- Front door of a drone's battery bay. Datum: middle of the opening, at floor level; x to the right, z up. The ceiling is at z 169.
- Left upright: its inner edge is at x -100. Two flat hinges turn on a line at x -97.4. Their door leaves have 2.7 mm holes at x -90.8, z 43, 63, 107 and 127.
- Right upright: from x 100 to 108, its face 2 mm further back than the left one's. It has M4 threads at x 104, z 53 and 117.
- The door's screws must stay in it when undone. The bought ones come with a press-in ferrule, 5.6 mm in diameter.
- It swings open 170 degrees under the hub, where screw heads stand 1.65 mm down from ceiling level.
- It carries no load but its own weight, in drizzle and vibration. 150 a year.

This is a light flat panel, routed from 2 mm carbon sheet. The thickness fills the step between the two uprights, so the hinges lie flat on the left while the door rests on the right upright's face.

The panel runs from x -99.5 to 102 and from z 0.5 to 165. That leaves 0.5 mm beside the left upright and above the floor, and laps the right upright by 2 mm. The 4 mm gap at the top clears the screw heads as the door swings.

The M4 threads lie at x 104, outside the panel's edge. Instead of widening the whole door I add two round ears of 5 mm radius, blended in with 3.2 mm fillets. Each has a 5.6 mm hole for a ferrule, which leaves 2.2 mm of laminate around it. Four 2.7 mm holes take the hinge screws.

The model, in FreeCAD:

```python
"""Bay door, drawn lying flat: x is the brief's x, y is the brief's z, and z runs from the door's back face to its front."""

import math
import FreeCAD as App
import Part
from FreeCAD import Vector

TAB_ROOT = 1.6
SMALL_BLEND = 3.2
DOOR_POST_X = 104
DOOR_T = 2
DOOR_LEFT, DOOR_RIGHT, DOOR_BOTTOM, DOOR_TOP, DOOR_EAR_R = -99.5, 102, 0.5, 165, 5
DOOR_FITTING_ZS = (53, 117)
FERRULE_SHANK = 5.6
HINGE_HOLE_X = 6.6
HINGE_HOLE_Y = 10
M25_CLEAR = 2.7
HINGE_X = -DOOR_POST_X + HINGE_HOLE_X
SIDES = (1, -1)


def near(edges, *points):
    return [min(edges, key=lambda e: math.dist((e.CenterOfMass.x, e.CenterOfMass.y), p)) for p in points]


def upright_edges(shape):
    return [e for e in shape.Edges if abs(e.CenterOfMass.z - DOOR_T / 2) < 1e-6]


HINGE_HOLE_ZS = [z + s * HINGE_HOLE_Y for z in DOOR_FITTING_ZS for s in SIDES]

door = Part.makeBox(DOOR_RIGHT - DOOR_LEFT, DOOR_TOP - DOOR_BOTTOM, DOOR_T, Vector(DOOR_LEFT, DOOR_BOTTOM, 0))
door = door.makeFillet(TAB_ROOT, upright_edges(door))

# The ears' seams are turned inwards, so that they vanish in the door
ears = []
for z in DOOR_FITTING_ZS:
    centre = Vector(DOOR_POST_X, z, 0)
    ear = Part.makeCylinder(DOOR_EAR_R, DOOR_T, centre)
    ear.rotate(centre, Vector(0, 0, 1), 180)
    ears.append(ear)
door = door.multiFuse(ears).removeSplitter()

ear_roots = near(upright_edges(door), *[(DOOR_RIGHT, z + s * DOOR_EAR_R) for z in DOOR_FITTING_ZS for s in SIDES])
door = door.makeFillet(SMALL_BLEND, ear_roots)

holes = [Part.makeCylinder(FERRULE_SHANK / 2, DOOR_T + 2, Vector(DOOR_POST_X, z, -1)) for z in DOOR_FITTING_ZS]
holes += [Part.makeCylinder(M25_CLEAR / 2, DOOR_T + 2, Vector(HINGE_X + HINGE_HOLE_X, z, -1)) for z in HINGE_HOLE_ZS]
door = door.cut(holes)

result = door
Part.show(result)
```
